In a small servo's first gear stage, a brass motor pinion (module 0.2, 14 teeth, 20 degrees, profile shift +0.3) drives this wheel from 9.0 mm away at 5.43:1. The wheel turns at up to 2,380 rpm and passes on 0.042 N m. It sits on a steel pinion of module 0.3 with 10 teeth, shifted +0.4, whose end is turned down to 3.4 mm for 1.1 mm up to a shoulder. From that end as zero, the plastic deck lies 0.1 mm below and another wheel turns 1.6 mm above; the motor pinion reaches from -0.6 to 1.5 mm. Centres are moulded, so the mesh must run free with some error. Our finest gear hob is module 0.3. Quantity: 100,000 a year.

The ratio gives 76 teeth, and a profile shift of -0.3 balances the pinion's, so the centres stay at 0.2 × 90 / 2 = 9.0 mm. The tips come to 15.48 mm.

The load is small: 0.042 / 0.0076 = 5.5 N at the teeth. Aluminium 7075 carries that on a face of 0.9 mm at about a third of brass's weight, and anodising gives the soft metal a harder skin. Against its shoulder, the disc runs from 0.2 to 1.1 mm, which leaves 0.3 mm to the deck and 0.5 mm to the wheel above.

Module 0.2 is too fine for the hobs, so a pot broach cuts all the teeth in one pass, guided by the bore. A plain flat disc suits that tool. The teeth are thinned by 0.05 mm, so they don't bind if the moulded centres come out close.

The bore is broached too. It is 2.9 mm across, with ten notches out to 3.37 mm that take the pinion's turned-down teeth with 0.03 mm of grip.

The model, in build123d:

```python
"""Wheel 1. Its underside is at z = 0 here, 0.2 mm above the pinion's turned-down end."""

import math
from collections import namedtuple
from build123d import *

BACKLASH = 0.01  # taken off every tooth; the wheels give more, so that they run free on moulded centres
Gear = namedtuple("Gear", "module teeth shift pressure extra backlash", defaults=(20, 0, BACKLASH))
WHEEL_1 = Gear(0.2, 76, -0.3, backlash=0.05)
PINION_1 = Gear(0.3, 10, 0.4)
Pinion = namedtuple("Pinion", "gear length seat_d seat_l wheel_bore")
STEEL_1 = Pinion(PINION_1, 3.4, 3.4, 1.1, 2.9)
SEAT_PRESS = 0.03
WHEEL_1_T = 0.9
UP = (Align.CENTER, Align.CENTER, Align.MIN)


def level(z):
    return Plane.XY.offset(z)


def tip_d(gear):
    return gear.module * (gear.teeth + 2 + 2 * gear.shift)


def root_d(gear):
    return tip_d(gear) - 4.5 * gear.module


def polar(radius, angle):
    return radius * math.cos(angle), radius * math.sin(angle)


def half_tooth(gear, radius):
    """Half the angle that an involute tooth takes up at this radius."""
    pressure, pitch_r = math.radians(gear.pressure), gear.module * gear.teeth / 2
    roll = math.acos(min(pitch_r * math.cos(pressure) / radius, 1))
    thickness = gear.module * (math.pi / 2 + 2 * gear.shift * math.tan(pressure)) + gear.extra - gear.backlash
    return thickness / (2 * pitch_r) + math.tan(pressure) - pressure - math.tan(roll) + roll


def gap_flanks(gear):
    """Points from root to tip on both flanks of the gap that follows the tooth on +x."""
    root, tip, middle = root_d(gear) / 2, tip_d(gear) / 2, math.pi / gear.teeth
    radii = [root + (tip - root) * share for share in (0, 0.3, 0.55, 0.8, 1.03)]
    return [[polar(r, middle + side * (middle - half_tooth(gear, r))) for r in radii] for side in (-1, 1)]


def tooth_gaps(gear, z):
    """All the gaps of a gear at height z; a tooth points along +x."""
    flanks, tip, middle = gap_flanks(gear), tip_d(gear) / 2, math.pi / gear.teeth
    with BuildSketch() as gap:
        with BuildLine():
            for flank in flanks:
                Spline(flank)
            Line(flanks[0][0], flanks[1][0])
            Polyline(flanks[0][-1], polar(tip + gear.module, middle), flanks[1][-1])
        make_face()
    with BuildSketch(level(z)) as gaps:
        with PolarLocations(0, gear.teeth):
            add(gap.sketch)
    return gaps.sketch


def serration(pinion):
    """Corners of the broach that lets a pinion's turned-down teeth into its wheel."""
    gear, inner, outer = pinion.gear, pinion.wheel_bore / 2, (pinion.seat_d - SEAT_PRESS) / 2
    tooth = [(inner, -1), (outer, -1), (outer, 0), (outer, 1), (inner, 1)]
    return [polar(r, k * math.tau / gear.teeth + side * half_tooth(gear, r)) for k in range(gear.teeth) for r, side in tooth]


def serrated_bore(pinion):
    with BuildSketch() as bore:
        Polygon(*serration(pinion), align=None)
        Circle(pinion.wheel_bore / 2)
    return bore.sketch


with BuildPart() as wheel:
    Cylinder(tip_d(WHEEL_1) / 2, WHEEL_1_T, align=UP)
    extrude(serrated_bore(STEEL_1), WHEEL_1_T, mode=Mode.SUBTRACT)
    extrude(tooth_gaps(WHEEL_1, 0), WHEEL_1_T, mode=Mode.SUBTRACT)

result = wheel.part
```
